This plate is the roof of a toy robot's head and ties its two side plates together at the top. The sides are 2.5 mm thick with inner faces 39.5 mm apart, and each has a slot 8.15 mm long and 2.65 mm high. A 2.3 x 7 mm tapping screw with a 5.2 mm flange enters each slot from outside. From the slots' middle, the back of the face plate lies 11.5 mm forward, and the sides' sloping rear edge about 11.3 mm back at the height of the roof's upper face. A child may press on the middle of the roof with 20 N. The head is put together by children with a screwdriver and no glue; 20,000 roofs a year are needed.

A 2.5 mm plywood plate fits the slots, and the laser cuts it in one pass with its tabs. The plate measures 39.5 x 23 mm. It closes up to the face in front, and its upper edge ends within 0.2 mm of the sides' sloping edge behind.

Each end has an 8 mm tab, 2.2 mm long. It stops 0.3 mm short of the side's outer face, so a screw's flange pulls on the side plate. The screw cuts its thread in a 1.5 mm slit that runs through the tab and 5 mm into the plate. Chamfered tab corners help small hands to find the slot.

With 20 N in the middle, the stress is 20 x 39.5 / 4 = 198 N mm over 24 mm³, or 8 MPa. Three-ply of this thickness bears several times that along the grain of its faces, but only about 10 MPa across it, where the middle ply works alone. So the roofs must be laid out on the sheet with the face grain running from tab to tab.

The model, in OpenSCAD:

```openscad
// Head top.

$fn = 96;

T = 2.5;
LEAD_IN = 0.3;
TAB = T - 0.3;  // short of the outer face, so that the screw's head clamps the slotted plate
NARROW_TAB = 8;
SLIT_W = 1.5;
TIP_ROOM = 0.5;
LONG = 7;
HEAD_W = 39.5;
HEAD_PLATE_D = 23;

// A tab that stands on the X axis, with a lead-in at each corner.
module tab(width) {
    polygon([
        [-width / 2, 0],
        [width / 2, 0],
        [width / 2, TAB - LEAD_IN],
        [width / 2 - LEAD_IN, TAB],
        [-width / 2 + LEAD_IN, TAB],
        [-width / 2, TAB - LEAD_IN]
    ]);
}

// The screw's slit in such a tab.
module slit(screw = LONG) {
    translate([-SLIT_W / 2, T - screw - TIP_ROOM])
        square([SLIT_W, screw + TIP_ROOM]);
}

// Two opposite edges of a plate, each with its Y pointing outward.
module edge_pair(distance, angle = 0) {
    for (turn = [0, 180])
        rotate(angle + turn)
            translate([0, distance / 2])
                children();
}

// A plate with a tab at its left and its right end.
module tabbed_plate(width, height, tab_width) {
    difference() {
        union() {
            square([width, height], center = true);
            edge_pair(width, 90) tab(tab_width);
        }
        edge_pair(width, 90) slit();
    }
}

linear_extrude(height = T)
    tabbed_plate(HEAD_W, HEAD_PLATE_D, NARROW_TAB);
```
